In a drone's ground station a 14 kg cable drum runs between two upright plates, 340 mm apart inside, and this is the left one. From the drum's axis, rearward and up in mm: the base plate is at −232, with M5 bolts at −100, 15 and 130, 24 outward of the inner face; the top plate is at +181. A flanged bearing sits outside on M8 bolts at ±35.5, round a journal of 20 mm, which is 26 mm thick where it passes the plate. Rods with M5 ends meet the inner face at (179, 169) and (−120, 120). A NEMA 17 motor with a 22 mm pilot is centred at (179, 139). Outside hang a circuit board on M3 standoffs, 100 × 70 apart round (−55, 90), a resistor on M4 screws 152 apart, one above the other, round (115, 25), and a slip ring's stay on M4 at (0, −48). An earth stud goes in at (−100, −45). Leads up to 12 mm cross between −30 and 81, from 170 to 105 below the axis. Jolts reach 2 g, also along the drum. Sixty a year.

Most of this part is a pattern of holes that must agree with each other, so it is laser-cut from 4 mm 5052-H32 in one setting, with threads and seats finished in a jig. One bend turns out a 34 mm foot for the base bolts; it points outward, away from the drum.

A window of 190 × 105 mm, with 20 mm corners, lets the leads through. It also leaves the weakest section, about 100 mm of sheet, 175 mm below the axis. A 2 g jolt along the drum puts 14 × 9.81 × 2 / 2 = 137 N on each plate: 24 N m, or 90 MPa, against a yield of about 193.

The journal passes a 34 mm hole. The bearing's bolts go into clinch nuts, since nobody can reach behind the plate once the drum is in. The top edge stops 2 mm under the top plate. Bare 5052 suffices inside the case.

The part in CadQuery (millimetres):

```python
"""Left cheek. Its inner face is at x = 0, with the drum toward +x; y runs rearward from the case's front and z up from the ground, so the drum's axis is at y = 205, z = 305."""

import cadquery as cq

CLEAR = {3: 3.4, 4: 4.5, 5: 5.5, 6: 6.6, 8: 9}
CLINCH = {4: (5.4, 0.9, 7.9, 2), 5: (6.4, 0.9, 8.7, 2), 8: (10.5, 1.4, 12.7, 5.5)}  # self-clinching nuts: hole, shank, body across, body high
STUD_D = 6
CASE_W = 440
CASE_Z = 70
CASE_TOP = 490
BASE_T = 3
TOP_T = 4
CHEEK_EARTH = (105, 260)
DRUM_AT = cq.Vector(358, 205, 305)
CHEEK_T = 4
CHEEK_FOOT = 34
CHEEK_SCREWS = (105, 220, 335)
UNIT_PITCH = 71
GUIDE_Y = 384
GUIDE_Z = 474
SCREW_Z = 444
TIE_AT = (85, 425)
CONTROL_W, CONTROL_L, CONTROL_AT = 110, 80, (150, 395)
RESISTOR_PITCH = 152
RESISTOR_AT = (320, 330)


def grid(xs, ys):
    return [(x, y) for x in xs for y in ys]


def both(v, middle=0):
    return (middle - v, middle + v)


CASE_FLOOR, CASE_ROOF = CASE_Z + BASE_T, CASE_TOP - TOP_T
UNIT_BOLTS = [(y, DRUM_AT.z) for y in both(UNIT_PITCH / 2, DRUM_AT.y)]
STEPPER_SCREWS = grid(both(15.5, GUIDE_Y), both(15.5, SCREW_Z))
CONTROL_HOLES = grid(both(CONTROL_W / 2 - 5, CONTROL_AT[0]), both(CONTROL_L / 2 - 5, CONTROL_AT[1]))
RESISTOR_TAPS = grid([RESISTOR_AT[0]], both(RESISTOR_PITCH / 2, RESISTOR_AT[1]))
RING_ARM = 48
BEND_R = 6
# corners (y, z, radius)
CHEEK_PLAN = [(85, CASE_FLOOR, 0), (355, CASE_FLOOR, 0), (355, 120, 10), (416, 160, 10), (416, CASE_ROOF - 2, 4), (350, CASE_ROOF - 2, 6), (330, 445, 10), (68, 445, 10), (68, 340, 20), (85, 200, 20)]
bores = [(22.4, [(GUIDE_Y, SCREW_Z)]), (CLEAR[3], STEPPER_SCREWS),
         (3, CONTROL_HOLES), (4, [(DRUM_AT.y, DRUM_AT.z - RING_ARM), *RESISTOR_TAPS])]

# the bent sheet, foot and web
bend = CHEEK_T + BEND_R
plate = (
    cq.Workplane("XZ")
    .moveTo(-CHEEK_FOOT, CASE_FLOOR)
    .lineTo(-bend, CASE_FLOOR)
    .tangentArcPoint((0, CASE_FLOOR + bend), relative=False)
    .lineTo(0, CASE_ROOF)
    .lineTo(-CHEEK_T, CASE_ROOF)
    .lineTo(-CHEEK_T, CASE_FLOOR + bend)
    .tangentArcPoint((-bend, CASE_FLOOR + CHEEK_T), relative=False)
    .lineTo(-CHEEK_FOOT, CASE_FLOOR + CHEEK_T)
    .close()
    .extrude(-CASE_W)
)

# its outline, seen from the side
plan = (
    cq.Workplane("YZ", origin=(-CHEEK_FOOT, 0, 0))
    .polyline([(y, z) for y, z, r in CHEEK_PLAN])
    .close()
    .extrude(2 * CHEEK_FOOT)
)
for y, z, r in CHEEK_PLAN:
    if r:
        plan = plan.edges(cq.selectors.NearestToPointSelector((0, y, z))).fillet(r)
plate = plate.intersect(plan)

window = (
    cq.Workplane("YZ")
    .center((120 + 310) / 2, (120 + 225) / 2)
    .rect(310 - 120, 225 - 120)
    .extrude(-CHEEK_T)
    .edges("|X")
    .fillet(20)
)
plate = plate.cut(window)

foot_holes = (
    cq.Workplane("XY", origin=(0, 0, CASE_FLOOR))
    .pushPoints(grid([10 - CHEEK_FOOT], CHEEK_SCREWS))
    .circle(CLEAR[5] / 2)
    .extrude(CHEEK_T)
)
plate = plate.cut(foot_holes)

common = [(34, [(DRUM_AT.y, DRUM_AT.z)]), (CLINCH[8][0], UNIT_BOLTS), (CLEAR[5], [(GUIDE_Y, GUIDE_Z), TIE_AT]), (STUD_D, [CHEEK_EARTH])]
for d, spots in common + bores:
    plate = plate.cut(cq.Workplane("YZ").pushPoints(spots).circle(d / 2).extrude(-CHEEK_T))

result = plate
```
